Two check valves, one lying and one upright, steer sauce through a pump, and both need the same moving part, 400 a year for 200 pumps. From the seat's face, a 60° cone narrows upstream from 28 to a 22 mm bore, which in the shorter valve ends 11 mm from the face; downstream, a plastic guide has a 6 mm hole from 24 to 30 mm, or to 33 mm in the upright valve, and a spring 12 mm outside and 10.4 mm inside, 20 mm long when shut, bears on its near side. The part should open 9 mm and then stop, seal with an FKM O-ring of 16 × 4 mm, bear 7.1 bar from downstream, and wash clean after sauces at up to 50 °C.

One of the valves lies on its side, so the poppet must be guided at both ends. Upstream, three wings run in the bore with 0.3 mm of play. They reach 18 mm from the seat's face, so at full lift almost 4 mm is still in the bore. Downstream, a 5.8 mm stem runs in the guide. It ends at 32 mm, so even when shut it passes through the shorter hole, and almost through the longer one.

The spring sits 4 mm above the face, round a 9.6 mm shoulder. That shoulder ends at 15 mm and meets the guide at 24 mm, which sets the 9 mm of lift.

The cone has the seat's own 60°. The O-ring, stretched 7.5% in its groove, stands 0.5 mm proud and seals first; then steel lands on steel and takes the rest of the load, at most 0.71 × 616 = 437 N.

It is turned from 316L and polished, with the wings milled and 4.5 mm radii between them for washing. Where the wings meet the body's underside, sharp corners would hold sauce and be hard to polish, so there are 3 mm radii there too, which a 6 mm ball-nosed cutter leaves.

The part in CadQuery (millimetres):

```python
"""Poppet. Three wings guide it in the seat and a stem in the guide; its shoulder ends the lift"""

from math import radians, tan
import cadquery as cq

EDGE = 0.3  # chamfer on machined edges
SEAT_BORE, SEAT_MOUTH, SEAT_ANGLE = 22, 28, 30
POPPET_LIFT, POPPET_RIM, STEM_D = 9, 1.5, 6
WINGS, WING_L, WING_ROOT, WING_T, WING_R = 3, 18, 7, 3, 4.5
WING_ROOT_R = 3  # where the wings meet the body, left by a 6 mm ball-nosed cutter
POPPET_ROOT, POPPET_GROOVE, POPPET_RING_Z = 17.2, 3.8, -3.1  # the groove stretches the ring 7% and grips it; its lip takes 39% to pass
GUIDE_H = 6
GUIDE_TOP = 30
SPRING_D = 12
SPRING_WIRE = 0.8
SPRING_Z = 4

pilot, shoulder, stem = SEAT_BORE / 2 - 0.15, SPRING_D / 2 - SPRING_WIRE - 0.4, STEM_D / 2 - 0.1
cone_end, stop = (pilot - SEAT_MOUTH / 2) / tan(radians(SEAT_ANGLE)), GUIDE_TOP - GUIDE_H - POPPET_LIFT

poppet = (
    cq.Workplane("XZ")
    .polyline([(0, -WING_L), (pilot, -WING_L), (pilot, cone_end), (SEAT_MOUTH / 2, 0), (SEAT_MOUTH / 2, POPPET_RIM), (SPRING_D / 2 + 1, SPRING_Z),
               (shoulder, SPRING_Z), (shoulder, stop - EDGE), (shoulder - EDGE, stop), (stem, stop),
               (stem, GUIDE_TOP + 2 - 0.8), (stem - 0.8, GUIDE_TOP + 2), (0, GUIDE_TOP + 2)])
    .close()
    .revolve(360, (0, 0), (0, 1))
)

groove = (
    cq.Workplane("XY", origin=(0, 0, POPPET_RING_Z))
    .circle(SEAT_MOUTH / 2)
    .circle(POPPET_ROOT / 2)
    .extrude(POPPET_GROOVE / 2, both=True)
)
poppet = poppet.cut(groove)

# The gap between two wings, reaching well past the blank it is cut from
inmost = cq.selectors.NearestToPointSelector((0, 0, -WING_ROOT))
gap = (
    cq.Workplane("XY", origin=(0, 0, -2 * WING_L))
    .moveTo(WING_T / 2 / tan(radians(180 / WINGS)), WING_T / 2)
    .hLine(SEAT_BORE)
    .polarLine(SEAT_BORE, 360 / WINGS)
    .hLine(-SEAT_BORE)
    .close()
    .extrude(2 * WING_L - WING_ROOT)
)
gap = gap.edges("|Z").edges(inmost).fillet(WING_R)
gap = gap.faces(">Z").edges(inmost).fillet(WING_ROOT_R)  # runs on along both wings
for i in range(WINGS):
    poppet = poppet.cut(gap.rotate((0, 0, 0), (0, 0, 1), i * 360 / WINGS))

result = poppet
```
